The bone of a robot's forearm: it links the forearm's turning motor to the wrist. Two per robot, 100 a year, left and right mirrored.

Datum: centre of the motor's output face, z down the arm.

- **Motor:** 14 mm pilot, four M3 threads on a 25 mm circle, 2.5 mm dowel on the +x side. Two 1.9 mm cores leave its hollow centre and part to both sides in y.
- **Wrist block:** 13.8 mm wide in x. It turns on a 5 mm pin along x at z 148.
- **Two wrist actuators:** 20 x 18 x 62 mm, one on each side in y, their backs 11 mm apart. M3 lugs at (x, z) = (-8, 15), (-1, 85) and (-15, 85).
- **Cover shells:** M3 screws at z 33 and 73, on faces at x 16 and x -18. Inside them there is a radius of 28 mm at z 83 and 19 mm at z 127.

The hand and its load weigh 5.8 kg, centred 80 mm beyond the pin, with the arm held level.

The actuators lie back to back 11 mm apart, so the frame is a flat spine of that thickness between them, with a round foot at the motor and a fork at the wrist. I mill it from one block of 7075.

Held level, the load makes 5.8 x 9.81 x 0.228 = 13 N m at the foot. The weakest section is at the window just below the foot, where the cores come out of the motor. About 19 x 11 mm remains there: 13,000 / (19 x 11² / 6) = 34 MPa.

The fork's cheeks are 5 mm thick and 14 mm apart, and the wrist pin is pressed into them. Three M3 holes tapped right through serve both actuators. They share the upper one, where screws from both sides bite 5 mm each and leave 1 mm between their tips.

The shells' threads are in the spine's edges. Both broad faces are alike, so turned half round the same piece fits the other arm.

The part in OpenSCAD (millimetres):

```openscad
// Forearm frame. A spine on a round foot; the wrist actuators lie on its sides and its end forks round the wrist block.
//
// The origin is on the motor's axis, 95 mm up the arm from its output face; z points up the arm and y to the rear. A height z here is -95 - z in the brief.

$fn = 96;
eps = 0.01;

PRESS = 0.02;
PITCH = 0.5;  // M3
CLEAR = 3.4;

// The joint module under the foot
D_LENGTH = 46;
D_CIRCLE = 25;
D_SCREW = 3;
D_SCREWS = 4;
D_PILOT = 14;
D_DOWEL = 2.5;

FOREARM = 243;
ELBOW_DROP = 49;  // from the hinge axis down to the foot's face
SPINE_X = [-18, 16];
SPINE_T = 11;
SPINE_FOOT = 5;
FOREARM_FIX = [-128, -168];
ACTUATOR_X = -8;
ACTUATOR_LUGS = [[0, -110], [7, -180]];
WRIST_PIN = 5;
WRIST_CHEEK = [7, 12];

top = -ELBOW_DROP - D_LENGTH;
x0 = SPINE_X[0];
x1 = SPINE_X[1];
inner = WRIST_CHEEK[0];
outer = WRIST_CHEEK[1];
end = -FOREARM - 5.5;
crotch = -FOREARM + 16;
foot = 20;

function unit(v) = v / norm(v);

// The points of an arc of radius r in the corner p, between its neighbours before and after.
function rounded(before, p, after, r) =
    let (a = unit(before - p), b = unit(after - p),
         half = acos(a * b) / 2,
         centre = p + unit(a + b) * r / sin(half),
         first = p + a * r / tan(half) - centre,
         start = atan2(first[1], first[0]),
         turn = (a[1] * b[0] - a[0] * b[1] > 0 ? 1 : -1) * (180 - 2 * half),
         steps = ceil(abs(turn) * $fn / 360))
    [for (k = [0:steps]) centre + r * [cos(start + turn * k / steps), sin(start + turn * k / steps)]];

// A polygon of corners [u, v] or [u, v, radius].
module outline(corners) {
    n = len(corners);
    points = [for (c = corners) [c[0], c[1]]];
    polygon([for (k = [0:n - 1])
        each len(corners[k]) > 2
            ? rounded(points[(k + n - 1) % n], points[k], points[(k + 1) % n], corners[k][2])
            : [points[k]]]);
}

// A blind thread below z = 0; its core is drilled two pitches deeper.
module tapped(d, depth) {
    core = (d - PITCH) / 2;
    bottom = -depth - 2 * PITCH;
    rotate_extrude()
        polygon([[0, eps], [d / 2, eps], [d / 2, -depth], [core, -depth], [core, bottom], [0, bottom - 0.6 * core]]);
}

// What a link needs to sit on a module: pilot bore, dowel hole and screw circle.
module module_face(grip) {
    translate([0, 0, -grip - eps])
        cylinder(d = D_PILOT, h = grip + 2 * eps);
    translate([D_CIRCLE / 2, 0, -grip])
        cylinder(d = D_DOWEL + 0.1, h = grip + eps);
    for (k = [0:D_SCREWS - 1])
        rotate([0, 0, (k + 0.5) * 360 / D_SCREWS])
            translate([D_CIRCLE / 2, 0, -grip - eps])
                cylinder(d = CLEAR, h = grip + 2 * eps);
}

module spine_profile() {
    difference() {
        outline([
            [-foot, top], [-foot, top - 12, 8], [x0, top - 20, 8], [x0, -192, 8], [-outer, -215, 8], [-outer, end],
            [-inner, end], [-inner, crotch, 4], [inner, crotch, 4], [inner, end],
            [outer, end], [outer, -215, 8], [x1, -192, 8], [x1, top - 22, 8], [foot, top - 12, 8], [foot, top]
        ]);
        outline([for (c = [[-10.4, SPINE_FOOT], [10.4, SPINE_FOOT], [10.4, 26], [-3.3, 26], [-3.3, 11.7], [-10.4, 11.7]])
            [c[0], top - c[1], 3.3]]);
    }
}

difference() {
    union() {
        rotate([90, 0, 0])
            linear_extrude(SPINE_T, center = true)
                spine_profile();
        translate([0, 0, top - SPINE_FOOT])
            linear_extrude(SPINE_FOOT)
                hull() {
                    circle(r = foot - 0.5);
                    square([2 * foot, SPINE_T], center = true);
                }
    }

    translate([0, 0, top])
        module_face(SPINE_FOOT);

    // Threads for the actuators' lugs, right through the spine
    for (lug = ACTUATOR_LUGS, s = lug[0] > 0 ? [1, -1] : [1])
        translate([ACTUATOR_X + s * lug[0], 0, lug[1]])
            rotate([90, 0, 0])
                cylinder(d = 3, h = SPINE_T + 2 * eps, center = true);

    // Threads for the screws that hold the shells
    for (s = [-1, 1], z = FOREARM_FIX)
        translate([s > 0 ? x1 : x0, 0, z])
            rotate([0, s * 90, 0])
                tapped(3, 6);

    // Wrist pin
    translate([0, 0, -FOREARM])
        rotate([0, 90, 0])
            cylinder(d = WRIST_PIN - PRESS, h = 2 * (outer + eps), center = true);
}
```
